The last piece of a six-axis arm, between the final reducer and whatever tool the user bolts on.

**Tool side:** ISO 9409-1-31.5-4-M5: rim 40 h8, recess 20 H7, four M5 on a 31.5 mm circle at 45°, a 5 H7 pin hole on the same circle at 0°. The tool face lies 8 mm in front of the reducer's output face.

**Reducer side:** pilot recess of 14 mm with a 12 × 1 mm O-ring at its bottom, 2.8 mm down; three M4 threads, 7.5 mm deep, on a 30 mm circle at 90°, 180° and 270°; a 3 mm locating pin at radius 16.5, at 114°. The fixed case round the output is 55 mm across and stands 1 mm back; the gap between them, at about 40 mm, should be shielded.

**Loads:** 29 N m bending, 23 N m twist at peak. Tools are changed often, with bare hands. 200 a year.

Frequent tool changes would wear a coating off the fits, so I turn the flange from stainless 303 and only passivate it. Rim and recess then keep their size and don't rust.

In 8 mm of length I need both screw patterns. The M4 heads sink 4.2 mm into the tool face, which leaves 3.8 mm under them and 6.2 mm of thread in the reducer. Three M4 screws at 4.4 kN hold 3 × 4400 × 0.15 × 0.015 = 30 N m by friction, above the 23 N m twist. The M5 threads go right through.

A 13.96 mm pilot, 2 mm high, centres the flange and squeezes the O-ring to 0.8 mm. The ring's cord is centred on 13 mm. A 0.5 mm chamfer would leave the pilot's end flat only to 12.96 mm across, and only the inner half of the cord would get the full squeeze. So this chamfer is 0.2 mm: the flat reaches 13.56 mm, past the 0.4 mm wide band on which the squeezed cord bears. A 3 mm hole takes the reducer's pin and clocks the 5 mm hole. At the back the flange widens to a disc 53 mm across and 3 mm thick, which covers the gap round the output. Bare hands meet the disc's rear edge and the mouths of the holes in the tool face at every tool change, and could be cut if these were left sharp, so I break them by 0.2 mm.

CAD program (CadQuery, mm):

```python
"""Tool flange. z = 0 is the reducer's output face, and +z points to the tool."""

import cadquery as cq

TOOL_FACE = 76  # wrist centre to the tool flange
LEAD_IN = 0.5
FLANGE_BREAK = 0.2  # on the pilot's end, which must stay flat under the O-ring, and on edges that bare hands meet
SLIP = 0.04  # play of a pilot or a bonded seat
CLEAR, SINK = 4.5, 7.5  # M4
J6_OUT_PCD = 30
J6_FACE = 68
J6_RECESS = 14
WRIST_PIN = 3
TOOL_RIM, TOOL_RECESS, TOOL_RECESS_DEPTH, TOOL_PCD, TOOL_DISC = 40, 20, 4, 31.5, (53, 3)  # ISO 9409-1-31.5-4-M5
TOOL_T = TOOL_FACE - J6_FACE

pilot = (J6_RECESS - SLIP) / 2
profile = [
    (0, -2),
    (pilot, -2),
    (pilot, 0),
    (TOOL_DISC[0] / 2, 0),
    (TOOL_DISC[0] / 2, TOOL_DISC[1]),
    (TOOL_RIM / 2 - 0.01, TOOL_DISC[1]),
    (TOOL_RIM / 2 - 0.01, TOOL_T),
    (TOOL_RECESS / 2, TOOL_T),
    (TOOL_RECESS / 2, TOOL_T - TOOL_RECESS_DEPTH),
    (0, TOOL_T - TOOL_RECESS_DEPTH),
]
disc_edges = cq.selectors.RadiusNthSelector(-1)

flange = (
    cq.Workplane("XZ")
    .polyline(profile)
    .close()
    .revolve(360, (0, 0), (0, 1))
    .faces(">Z")
    .edges()
    .chamfer(LEAD_IN)
    .edges(disc_edges)
    .edges(">Z")
    .chamfer(LEAD_IN)
    .edges(disc_edges)
    .edges("<Z")
    .chamfer(FLANGE_BREAK)
    .faces("<Z")
    .edges()
    .chamfer(FLANGE_BREAK)
)

result = (
    flange.faces(">Z")
    .workplane(origin=(0, 0, 0))
    .polarArray(TOOL_PCD / 2, 45, 360, 4)
    .hole(5)
    .pushPoints([(TOOL_PCD / 2, 0)])
    .hole(5)
    .polarArray(J6_OUT_PCD / 2, 90, 180, 3)
    .cboreHole(CLEAR, SINK, 4.2)
    .polarArray(33 / 2, 114, 360, 1)  # it clocks the tool flange's pin hole to the axis
    .hole(WRIST_PIN + 0.02)
    # the mouths of the holes
    .faces(">Z")
    .edges()
    .filter(lambda e: e.radius() < TOOL_RECESS / 2)
    .chamfer(FLANGE_BREAK)
)
```
